Under each pitch joint of a crawling snake robot a wheel axle hangs between two plates, and this is the left one; 18 are needed a year, for dry indoor floors. From the joint's axis on the bracket arm's outer face, x forward and y up, the arm has M2 threads at (-17, -5), (-17, -10), (-8, -13.5) and (2, -13.5), and an axle block inside the plate has them at (-15.5, -38.5), (-0.5, -38.5), (-12, -33) and (-4, -33); a hoop covers the arm above y = 0.5 from x = -23 to -13, and joint screws out to 9.8 mm from the axis must stay reachable. The plate keeps the loose 3 mm axle at (-8, -33) from sliding out, takes 10 N down and 10 N sideways from the floor at y = -46, and must clear 2 mm steps when level and the flat floor when tilted 12° about the axle.

The plate carries little, so I cut it from 2 mm 5052 sheet and leave it flat. If one plate takes the whole side load, the moment at the (-8, -13.5) and (2, -13.5) screws is 10 x 32.5 = 325 N mm. The countersinks leave 21 mm of width there: 325 / (21 x 2² / 6) = 23 MPa, far below yield.

- **Top edge:** it stops at y = -10, just under the joint screws. Only a 10 mm tab rises to y = -1 beside them, for the two rear screws, and it ends below the hoop.
- **Foot:** it lies at y = -43.5, 2.5 mm off the floor. Square corners would touch at a tilt of 10°; the 7 mm radii put that off to about 20°.
- **Axle:** there is no hole at (-8, -33), so the plate itself shuts the axle in.
- **Screws:** all eight holes are countersunk from outside, which keeps the flank smooth.

The model, in CadQuery:

```python
"""Side plate left."""

import cadquery as cq

AXIS_Z = 46  # centre line above the floor
THIN = 2  # hoops and side plates
M2_CLEAR = 2.2
M2_SINK = 4.5
WEB_AT = 23  # axis to the web's outer face
HOOP_HOLE_X, HOOP_HOLE_YS = -17, (5, 10)
PLATE_HOLE_XS, PLATE_HOLE_Y = (-8, 2), 13.5
HOOP_W = 10
PLATE_W, PLATE_TOP, PLATE_FOOT, PLATE_TAB_TOP = 30, -10, -43.5, -1
PLATE_FOOT_R, PLATE_R = 7, 2
TYRE_D = 26
AXLE_AT = (PLATE_W / 2 - WEB_AT, TYRE_D / 2 - AXIS_Z)
BLOCK_HOLES = [(-7.5, -5.5), (7.5, -5.5), (-4, 0), (4, 0)]  # from the axle
PLATE_OUTLINE = [(-WEB_AT, PLATE_FOOT, PLATE_FOOT_R), (PLATE_W - WEB_AT, PLATE_FOOT, PLATE_FOOT_R), (PLATE_W - WEB_AT, PLATE_TOP, PLATE_R),
                 (HOOP_W - WEB_AT, PLATE_TOP, THIN / 2), (HOOP_W - WEB_AT, PLATE_TAB_TOP, PLATE_R), (-WEB_AT, PLATE_TAB_TOP, PLATE_R)]  # corners and their radii
PLATE_SCREWS = [(HOOP_HOLE_X, -y) for y in HOOP_HOLE_YS] + [(x, -PLATE_HOLE_Y) for x in PLATE_HOLE_XS]
BLOCK_SCREWS = [(AXLE_AT[0] + x, AXLE_AT[1] + y) for x, y in BLOCK_HOLES]


def make_right_plate():
    plate = cq.Workplane("XY").polyline([(x, y) for x, y, _ in PLATE_OUTLINE]).close().extrude(THIN)
    for x, y, radius in PLATE_OUTLINE:
        plate = plate.edges(cq.selectors.NearestToPointSelector((x, y, THIN / 2))).fillet(radius)
    return (
        plate.faces(">Z")
        .workplane(origin=(0, 0, THIN))
        .pushPoints(PLATE_SCREWS + BLOCK_SCREWS)
        .cskHole(M2_CLEAR, M2_SINK, 90)
    )


right = make_right_plate()
result = right.mirror("XY")
```
